Design the support for the free end of a ball screw in an enclosed stage. It holds a deep-groove bearing, 32 mm outside and 9 mm wide, which is fixed to the screw. When the screw warms by 20 °C this end moves about 0.1 mm, and no axial force may build up. The radial load is half the weight of a 1.14 kg screw plus small alignment forces, at up to 3,372 rpm. The axis lies 30.5 mm above a flat pad 78 mm wide, which has two M5 threads 65 mm apart across the axis. Its sideways position is found at assembly, by running the carriage up to it before tightening. The carriage's deck passes 56.5 mm above the pad. Production is 400 stages a year, with one in each.

Here the bearing must be free to slide, so the bore runs straight through with no shoulder, at 32.02 mm. The 0.02 mm of play lets the outer ring move without rattling. At 20 mm long, the housing leaves 5.5 mm on each side of the bearing, far more than the 0.1 mm of growth.

Loads are slight, so two M5 screws are enough. Their 5.5 mm holes give the sideways play for alignment, and dowels would only fix an error in place.

Height cannot be adjusted, so sole and bore are cut in one set-up. The housing is milled from 6061-T6 bar. It stands 52 mm tall and clears the deck by 4.5 mm. Feet 12 mm thick spread to 76 mm, within the pad, and the bore has a lead-in on one side for the bearing.

The part in FreeCAD (millimetres):

```python
"""Floating housing. The origin lies on the screw's axis, midway along the housing; x runs along the screw and z points up.

The sole, which stands on the pad, is at z = -30.5. AXIS_Z and PAD_Z are heights above the stage's underside.
"""

import FreeCAD as App
import Part
from FreeCAD import Vector

CLEARANCE = {2.5: 2.9, 3: 3.4, 4: 4.5, 5: 5.5, 6: 6.6, 10: 11}
LEAD_IN = 0.5
AXIS_Z = 44.5
PAD_Z = 14
SCREW_BEARING = (15, 32, 9, 20.4)  # 7002 and 6002: bore, outside, width, inner ring
HOUSING_HALF, HOUSING_TOP, FOOT_HALF, FOOT_H, FOOT_Y = 22, 21.5, 38, 12, 32.5
FLOAT_L_HOUSING = 20
FLOAT_BORE = SCREW_BEARING[1] + 0.02  # the outer ring slides as the screw warms
FLOAT_HOLES = [(0, -FOOT_Y), (0, FOOT_Y)]
FOOT_SCREW = (5, 20)  # diameter, length
UP = Vector(0, 0, 1)
FORWARD = Vector(1, 0, 0)


def both_sides(half):
    return half + [(-p[0], *p[1:]) for p in reversed(half)]


def prism(points, length):
    """A polygon in y and z, extruded evenly about x = 0; a third number rounds that corner."""
    corners = [Vector(-length / 2, p[0], p[1]) for p in points]
    shape = Part.Face(Part.makePolygon(corners + corners[:1])).extrude(FORWARD * length)
    for p in points:
        if len(p) == 3:
            middle = Vector(0, p[0], p[1])
            edges = [e for e in shape.Edges if e.CenterOfMass.distanceToPoint(middle) < 1e-4]
            shape = shape.makeFillet(p[2], edges)
    return shape


def sink(point, way, d, depth):
    """A flat-bottomed hole from a point, going that way."""
    return Part.makeCylinder(d / 2, depth, point, way)


def seat(point, way, d, depth, edge=LEAD_IN):
    """A bore with a lead-in at its mouth."""
    return sink(point, way, d, depth).fuse(Part.makeCone(d / 2 + edge, d / 2, edge, point, way))


sole = PAD_Z - AXIS_Z
end = FLOAT_L_HOUSING / 2
housing = prism(
    both_sides([(FOOT_HALF, sole), (FOOT_HALF, sole + FOOT_H, 1), (HOUSING_HALF, sole + FOOT_H, 6.2), (HOUSING_HALF, HOUSING_TOP, 3)]),
    FLOAT_L_HOUSING,
)
housing = housing.cut(seat(Vector(-end, 0, 0), FORWARD, FLOAT_BORE, FLOAT_L_HOUSING))
for x, y in FLOAT_HOLES:
    housing = housing.cut(sink(Vector(x, y, sole), UP, CLEARANCE[FOOT_SCREW[0]], FOOT_H))

result = housing
Part.show(result)
```
